A size 25 guide rail, 2,480 mm long, carries a torch saddle along the side of a welded box beam (200 x 250 x 10 mm, 2,920 long) that can't be milled after welding; this part gives the rail its seat, and 60 are needed a year for an indoor cutting machine. From the rail's middle, its M6 screws stand every 60 mm out to ±1,200 and reach 12 mm below it, and at each end a buffer post sits on the same seat with two M8 screws at ±1,302, 15 mm either side of the rail's line, reaching 10 mm. The beam's flat wall ends 25 mm outboard of that line; the saddle pulls the rail away with about 1.3 kN and may hit a buffer with 2.4 kN.

A 10 mm beam wall is too thin for 12 mm of screw, so the threads go into a separate bar welded onto it. Flat S235, 50 x 16, is sawn to length, drilled and tapped, welded on, then painted with the beam, its seat and threads masked. At 16 thick, the M6 screws keep their full 12 mm in the bar and stop short of the beam.

The width of 50 puts 25 each side of the rail's line, exactly up to the end of the beam's flat, and leaves 10 from the M8 centres to the edge. The length is 2,640, so the buffer screws at 1,302 have 18 of bar beyond them.

The 1.3 kN pull falls on the one or two rail screws nearest a block, and is slight even for those. The seat stays as welded, so the rail is shimmed true on it.

The model, in FreeCAD:

```python
"""X rail pad."""

import FreeCAD as App
import Part
from FreeCAD import Vector


def span(size, middle=0):
    return middle - size / 2, middle + size / 2


def row(count, pitch, middle=0):
    return [middle + pitch * (k - (count - 1) / 2) for k in range(count)]


SIDES = (-1, 1)
RAIL_PITCH = {25: 60, 30: 80, 35: 80}
BUFFER_L = 30
BUFFER_BOLTS = [(-30, y) for y in span(30)]
X_PAD = (50, 16)
X_RAIL_L = 2480


def block(x, y, z):
    return Part.makeBox(x[1] - x[0], y[1] - y[0], z[1] - z[0], Vector(x[0], y[0], z[0]))


def holes(reach, d, points):
    return [Part.makeCylinder(d / 2, reach[1] - reach[0], Vector(x, y, reach[0])) for x, y in points]


def rail_holes(size, length):
    return row(int((length - 40) // RAIL_PITCH[size]) + 1, RAIL_PITCH[size])


def buffer_station(rail_length):
    return rail_length / 2 + BUFFER_L + 2


def buffer_holes(rail_length):
    return [(side * (buffer_station(rail_length) - x), y) for side in SIDES for x, y in BUFFER_BOLTS]


bar = block(span(X_RAIL_L + 160), span(X_PAD[0]), (-X_PAD[1], 0))
bar = bar.cut(holes((-X_PAD[1], 0), 6, [(x, 0) for x in rail_holes(25, X_RAIL_L)]))
bar = bar.cut(holes((-X_PAD[1], 0), 8, buffer_holes(X_RAIL_L)))

result = bar
Part.show(result)
```
